This level plate closes the electrics bay of a driverless forklift and carries the post for its scanners and console. Take the bulkhead's front face on the truck's centre line as datum, with y forward. The truck's outline has sides at x = ±452, corners at (±452, 195) with radius 72 and at (±160, 251) with radius 600; the cover needs its outer 15.5 mm. The post's foot has four M10 screws at x = ±82, y = 63 and 153. They may reach 5 mm below the plate, as a battery lies 10 mm under it. Someone may pull the post with 500 N, 1,000 mm up. An upright divider supports the plate from below at x = 165 to 173. Twelve leads of up to 7 mm rise at x = 205 to 392, y = 93 to 141. 200 plates a year.

The pull of 500 N at 1,000 mm is 500 N m. Over the 90 mm between the screw rows, it puts about 2.8 kN on each of two screws. A 10 mm plate of S355 gives each M10 thread one diameter of length, so no nuts are needed above the battery, where nobody could hold them.

The plate follows the truck's outline 16 mm inside it, which clears the cover. Its rear edge is straight and is welded to the bulkhead, and the divider is welded beneath.

All leads share one opening of 214 x 84 mm with 10 mm corner radii, so a plugged loom passes without threading single wires. On a bare steel edge, leads that shake against it would chafe through. So a self-adhesive rubber strip, 20 mm wide and 2 mm thick, is stuck all round after painting, before the leads go in. It stands 5 mm past both faces of the plate, which keeps the leads off the rims too. It leaves 210 x 80 mm, and the outermost lead clears it by 3.5 mm. The outline, opening and four tapping holes are laser-cut from flat plate.

The part in CadQuery (millimetres):

```python
"""Roof. Here y points to the rear, and the bulkhead's front face lies at y = -252; z = 0 is the plate's underside."""

import math
import cadquery as cq

BODY_X = 452
BULK_Y = -240
BULK_T = 12
BAY_Y = BULK_Y - BULK_T
SKIRT_NOSE = -503
SKIRT_SWEEP = 600
SKIRT_CORNER, SKIRT_BROW = (BODY_X, -447, 72), (160, SKIRT_NOSE, SKIRT_SWEEP)
ROOF_T = 10
ROOF_INSET = 16
ROOF_WAY = (196, 410, -404, -320)  # its edge is lined with a 2 mm rubber strip after painting
WAY_R = 10
POST_Y = -360
POST_FOOT_HOLES = [(x, y) for x in (-82, 82) for y in (-45, 45)]


def mirrored(half):
    """The right half of an outline, followed by its left half."""
    return [*half, *[(-x, y) for x, y in reversed(half)]]


def nose_plate(by, thickness):
    """A plate to the truck's outline in front of the bulkhead, drawn in by a distance."""
    (corner_x, corner_y, corner_r), (brow_x, brow_y, brow_r) = SKIRT_CORNER, SKIRT_BROW
    sweep = math.atan2(corner_y - brow_y, corner_x - brow_x)
    half = [
        (BODY_X - by, BAY_Y),
        (corner_x - by, corner_y + by * math.tan(math.pi / 4 - sweep / 2)),
        (brow_x - by * math.tan(sweep / 2), brow_y + by),
    ]
    return (
        cq.Workplane("XY")
        .polyline(mirrored(half))
        .close()
        .extrude(thickness)
        .edges("|Z and (not (<Y or >Y))")
        .fillet(corner_r - by)
        .edges("|Z and <Y")
        .fillet(brow_r - by)
    )


def make_roof():
    x0, x1, y0, y1 = ROOF_WAY
    way = (
        cq.Workplane("XY", origin=(x0, y0, 0))
        .box(x1 - x0, y1 - y0, ROOF_T, centered=False)
        .edges("|Z")
        .fillet(WAY_R)
    )
    return (
        nose_plate(ROOF_INSET, ROOF_T)
        .faces(">Z")
        .workplane(origin=(0, POST_Y, 0))
        .pushPoints(POST_FOOT_HOLES)
        .hole(10)
        .cut(way)
    )


result = make_roof()
```
